On the front of a vacuum pump a hand knob opens the gas ballast valve. Design the surround that keeps the knob from being unscrewed too far.
- Positions are from the knob's axis, heights from the flat casing face.
- The casing has two M4 threads, at (15, 15.5) and (−15, −15.5) mm.
- The knob is 28 mm across, with a lip 31 mm across at its foot, notched for air. When shut, the lip's front face is 5.1 mm high.
- The knob must stop after three turns of 0.8 mm pitch.
- Air for a 1 mm metering hole enters round the knob.
- The user needs a fixed mark to judge the knob's setting by.
- Neighbours begin 25.5 mm to the left and 33.5 mm below.
- The casing reaches 70 °C, and hands may be oily.
- 4,000 are needed a year.

Three turns lift the lip by 3 × 0.8 = 2.4 mm, so the stop must lie 5.1 + 2.4 = 7.5 mm above the casing. That is the rear of the front wall. With 2.5 mm of wall the plate is 10 mm high.

The hole for the knob is 29 mm, so the wall holds the lip by 1 mm. The gap beside the knob gives over 40 mm² for air, and at the stop air passes the lip's notches.

The plate is moulded in PA6-GF30, which stays stiff on a warm casing when someone turns the knob hard against its stop. It measures 45 × 47 mm and is hollow behind, with 2.5 mm side walls. Two corners stay solid as posts for the screws, rounded to clear the turning lip. The screw seats are 6 mm high, so 4 mm cap heads end flush with the front. Two shallow grooves, above and below the knob, are the index marks.

The part in CadQuery (millimetres):

```python
"""Ballast plate."""

import cadquery as cq

PLATE_W, PLATE_H, PLATE_T, PLATE_SEAT = 45, 47, 10, 6
PLATE_SCREWS = [(15, 15.5), (-15, -15.5)]
KNOB_D = 28
PLATE_WALL = 2.5


def rounded(w, h, r, *places):
    return cq.Sketch().push(places or [(0, 0)]).rect(w, h).reset().vertices().fillet(r).reset()


plate = (
    cq.Workplane("XY")
    .placeSketch(rounded(PLATE_W, PLATE_H, 8))
    .extrude(PLATE_T, taper=1.5)
    .faces(">Z")
    .edges()
    .fillet(2)
)

# the hollow leaves a post around each screw, widening towards the top
posts = (
    cq.Workplane("XY")
    .placeSketch(rounded(19.8, 19.8, 5.4, *[(1.3 * x, 1.3 * y) for x, y in PLATE_SCREWS]))
    .extrude(PLATE_T - PLATE_WALL, taper=-1.5)
)
hollow = (
    cq.Workplane("XY")
    .placeSketch(rounded(PLATE_W - 5, PLATE_H - 5, 5.5))
    .extrude(PLATE_T - PLATE_WALL, taper=1.5)
    .cut(posts)
)

knob_opening = (
    cq.Workplane("XY", origin=(0, 0, PLATE_T - PLATE_WALL))
    .circle((KNOB_D + 1) / 2)
    .extrude(PLATE_WALL, taper=1)
)

# index marks
marks = (
    cq.Workplane("XY", origin=(0, 0, PLATE_T))
    .placeSketch(rounded(1.2, 3.5, 0.5, (0, -17.5), (0, 17.5)))
    .extrude(-0.4, taper=10)
)

screw_heads = (
    cq.Workplane("XY", origin=(0, 0, PLATE_T))
    .pushPoints(PLATE_SCREWS)
    .circle(9 / 2)
    .extrude(PLATE_SEAT - PLATE_T, taper=2)
)
screw_holes = (
    cq.Workplane("XY")
    .pushPoints(PLATE_SCREWS)
    .circle(4.7 / 2)
    .extrude(PLATE_SEAT, taper=1)
)

result = (
    plate.cut(hollow)
    .cut(knob_opening)
    .cut(marks)
    .cut(screw_heads)
    .cut(screw_holes)
)
```
